Please design the soft part of a five-key pad for children. It turns finger pressure into switch clicks and lets lamps on the board shine through.

Datum: top face of the circuit board, at the middle key; x right, y forward, mm. Switches 1.5 high stand at (0, 0), (±20, 0) and (0, ±12) and click at 1.6 N. The rigid cover's ceiling is 4.7 above the board and its top 6.3. The room inside runs from y -18.4 to 26.9 and is 53.8 wide in front, 51.2 at the rear, with R6.4 corners and an R0.8 round along the ceiling's edge. Cover openings: a circle 12.6 across in the middle; four triangles, 13 x 10 with R2 corners plus 0.3 all round, pointing outward; a bar 14.6 x 3.2 at y 22.5. Cover posts, 4.5 thick with R0.5 roots, pass through at (±18.5, ±11). Leave a microphone and a light sensor free at (±20.5, 20). 5,000 a year.

One silicone piece gives five keys, their springs and a cover over the switches, with nothing for a child to pull out. It is pressed in a simple compression mould, in a translucent grade for the lamps.

A 1 mm sheet lies under the cover's ceiling, and a rim 1.2 mm wide stands on the board to hold it there. The keys rise through the openings to 0.8 mm above the cover, so that fingers find them; the gauge bar ends flush, since nobody should press it. Under each key a 3 mm plunger stops 0.25 mm short of its switch, so a resting mat cannot hold one down. Holes of 5.8 mm clear the posts and their root fillets, and 2.6 mm holes leave microphone and light sensor open.

The part in FreeCAD (millimetres):

```python
"""Key mat, keys upward. The brief's datum lies at (0, -33, 79.5) here; the key panel is the brief's rigid cover."""

import math
import FreeCAD as App
import Part
from FreeCAD import Vector

SIDES = (1, -1)
PCB = 1.6
RIB_R = 0.5
BOSS_D = 4.8
HANG = 77.9  # level of the circuit board's underside
PANEL_FRONT, PANEL_REAR, PANEL_HALVES, PANEL_R = -4.5, -53, (28.5, 27.2), 8
PANEL_TOP, PANEL_WALL, KEY_PROUD = 85.8, 1.6, 0.8
KEY_U, KEY_D, KEY_STEP_X, KEY_STEP_U, ARROW_W, ARROW_L = -33, 12, 20, 12, 13, 10
ARROWS = [(KEY_STEP_X, KEY_U, 0), (0, KEY_U + KEY_STEP_U, 90), (-KEY_STEP_X, KEY_U, 180), (0, KEY_U - KEY_STEP_U, 270)]
KEYS = [(0, KEY_U), *((x, u) for x, u, _ in ARROWS)]
GAUGE_U, GAUGE_W, GAUGE_H = -10.5, 14, 2.6  # battery gauge
MIC_AT, LIGHT_SENSOR_AT = (20.5, -13), (-20.5, -13)
KEY_SCREWS = [(side * 18.5, u) for side in SIDES for u in (-22, -44)]
MAT_SHEET, TACT_H, KEY_PLAY = 1, 1.5, 0.25


def slope(angle):
    return math.tan(math.radians(angle))


def boss(x, y, root, tip, d, draft):
    """A round post of diameter d at its tip, which widens toward its root."""
    way = math.copysign(1, tip - root)
    length = abs(tip - root)
    return Part.makeCone(d / 2 + slope(draft) * length, d / 2, length, Vector(x, y, root), Vector(0, 0, way))


def bore(x, y, z0, z1, d):
    return Part.makeCylinder(d / 2, abs(z1 - z0), Vector(x, y, min(z0, z1)))


def rounded_polygon(points, radius):
    """A flat face with all its corners rounded."""
    corners = []
    for i, at in enumerate(points):
        a = (points[i - 1] - at).normalize()
        b = (points[(i + 1) % len(points)] - at).normalize()
        half = a.getAngle(b) / 2
        reach = radius / math.tan(half)
        middle = at + (a + b).normalize() * (radius / math.sin(half) - radius)
        corners.append((at + a * reach, middle, at + b * reach))
    edges = []
    for i, (start, middle, end) in enumerate(corners):
        edges.append(Part.Arc(start, middle, end).toShape())
        edges.append(Part.LineSegment(end, corners[(i + 1) % len(corners)][0]).toShape())
    return Part.Face(Part.Wire(edges))


def panel_outline(w, inset=0.0):
    """The key panel from above: a little narrower at its rear."""
    front, rear = (half - inset for half in PANEL_HALVES)
    points = [
        Vector(front, PANEL_FRONT - inset, w),
        Vector(-front, PANEL_FRONT - inset, w),
        Vector(-rear, PANEL_REAR + inset, w),
        Vector(rear, PANEL_REAR + inset, w),
    ]
    return rounded_polygon(points, PANEL_R - inset)


def key_outlines(w):
    """Four arrow keys round a round one, and the bar of the battery gauge."""
    arrow = rounded_polygon(
        [Vector(-0.4 * ARROW_L, -ARROW_W / 2, 0), Vector(0.6 * ARROW_L, 0, 0), Vector(-0.4 * ARROW_L, ARROW_W / 2, 0)], 2
    )
    keys = [Part.Face(Part.Wire(Part.makeCircle(KEY_D / 2, Vector(0, KEY_U, w))))]
    for x, u, turn in ARROWS:
        keys.append(arrow.rotated(Vector(0, 0, 0), Vector(0, 0, 1), turn).translated(Vector(x, u, w)))

    r = GAUGE_H / 2
    x = GAUGE_W / 2 - r
    gauge = Part.Face(Part.Wire([
        Part.LineSegment(Vector(-x, GAUGE_U - r, w), Vector(x, GAUGE_U - r, w)).toShape(),
        Part.Arc(Vector(x, GAUGE_U - r, w), Vector(x + r, GAUGE_U, w), Vector(x, GAUGE_U + r, w)).toShape(),
        Part.LineSegment(Vector(x, GAUGE_U + r, w), Vector(-x, GAUGE_U + r, w)).toShape(),
        Part.Arc(Vector(-x, GAUGE_U + r, w), Vector(-x - r, GAUGE_U, w), Vector(-x, GAUGE_U - r, w)).toShape(),
    ]))
    return keys, gauge


def raise_rounded(outline, height, radius):
    """Extrude an outline upward and round the edges of its top."""
    solid = outline.extrude(Vector(0, 0, height))
    level = outline.CenterOfMass.z + height
    return solid.makeFillet(radius, [e for e in solid.Edges if abs(e.CenterOfMass.z - level) < 0.01])


low, top = HANG + PCB, PANEL_TOP - PANEL_WALL
keys, gauge = key_outlines(top)

p = raise_rounded(panel_outline(low, PANEL_WALL + 0.3), top - low, PANEL_WALL / 2)  # sheet and rim
p = p.cut(panel_outline(low, PANEL_WALL + 1.5).extrude(Vector(0, 0, top - MAT_SHEET - low)))

added = [raise_rounded(key, PANEL_WALL + KEY_PROUD, 0.5) for key in keys]
added.append(gauge.extrude(Vector(0, 0, PANEL_WALL)))
added += [boss(x, u, top - MAT_SHEET, low + TACT_H + KEY_PLAY, 3, 3) for x, u in KEYS]  # plungers
p = p.fuse(added).removeSplitter()

holes = [bore(x, u, top - MAT_SHEET, top, BOSS_D + 2 * RIB_R) for x, u in KEY_SCREWS]
holes += [bore(x, u, top - MAT_SHEET, top, 2.6) for x, u in (MIC_AT, LIGHT_SENSOR_AT)]
p = p.cut(holes)

result = p
Part.show(result)
```
